A robot's axis stands at zero when this sprung pin, pushed by a measuring probe, sinks deepest into a notch of the next link; there are six to a robot, 1,800 a year, in a cleanroom. It slides in a screwed-in cartridge, and from the cartridge's seat the 3 mm guide bore runs from 10 mm below to 2 mm above, a 7 mm spring chamber goes on up to the open rim at 20 mm, and the next link's face passes 18 mm below, with a notch 8 mm wide that ends in a 118° cone about 3 mm deep. At rest the pin must stay 2 mm off that face and inside the rim, held by the spring, which is 14 mm long when fitted and pushes with about 3 N, and by stock 0.6 mm clips for a 2.3 mm groove.

The pin's length follows from the two ends it must respect: 16 mm below the seat, to stay 2 mm off the moving link, and 19 mm above, to stay 1 mm inside the rim. That makes 35 mm.

Stainless rod needs no coating that could wear off in the guide. It is ground centreless to 2.97 mm, which leaves 0.03 mm in the bore, so the pin slides freely but hardly tilts.

The tip tapers over 1.5 mm to a 0.6 mm flat. This cone, about 77°, is sharper than the notch's 118°, so only the tip touches, close to the notch's bottom.

Two grooves take the clips. The upper clip carries the spring, and the lower one meets the cartridge's end and sets the rest position. With 3 N to hold, no head or shoulder is needed.

CAD program (FreeCAD, mm):

```python
"""Gauge pin."""

import FreeCAD as App
import Part
from FreeCAD import Vector

GAUGE_REACH = 18


def groove(root, low, high, d):
    outside = Part.makeCylinder(d / 2 + 1, high - low, Vector(0, 0, low))
    return outside.cut(Part.makeCylinder(root / 2, high - low, Vector(0, 0, low)))


GAUGE_STUD, GAUGE_HEAD, GAUGE_GUIDE, GAUGE_ROOM = 10, (16, 20), 3, (7, 2)  # head: diameter, height; the spring's room: diameter, floor
GAUGE_SPRING = {"wire": 0.5, "outer": 5.5, "active_coils": 8, "free_length": 19, "fitted_length": 14}
GAUGE_CLIP = (2.3, 6, 0.6)  # DIN 6799: groove, outside, thickness
GAUGE_CLIPS = [-GAUGE_STUD - GAUGE_CLIP[2], GAUGE_ROOM[1] + GAUGE_SPRING["fitted_length"]]
GAUGE_PIN_D, GAUGE_TIP = GAUGE_GUIDE - 0.03, 2 - GAUGE_REACH
GAUGE_PIN_GROOVES = [(GAUGE_CLIP[0], z - 0.02, z + GAUGE_CLIP[2] + 0.02) for z in GAUGE_CLIPS]

radius = GAUGE_PIN_D / 2
top = GAUGE_HEAD[1] - 1
edge = 0.3
shank_low, shank_high = GAUGE_TIP + 1.5, top - edge

tip = Part.makeCone(0.3, radius, 1.5, Vector(0, 0, GAUGE_TIP))
shank = Part.makeCylinder(radius, shank_high - shank_low, Vector(0, 0, shank_low))
end = Part.makeCone(radius, radius - edge, edge, Vector(0, 0, shank_high))

pin = shank.multiFuse([tip, end]).removeSplitter()
for sizes in GAUGE_PIN_GROOVES:
    pin = pin.cut(groove(*sizes, GAUGE_PIN_D))

result = pin
Part.show(result)
```
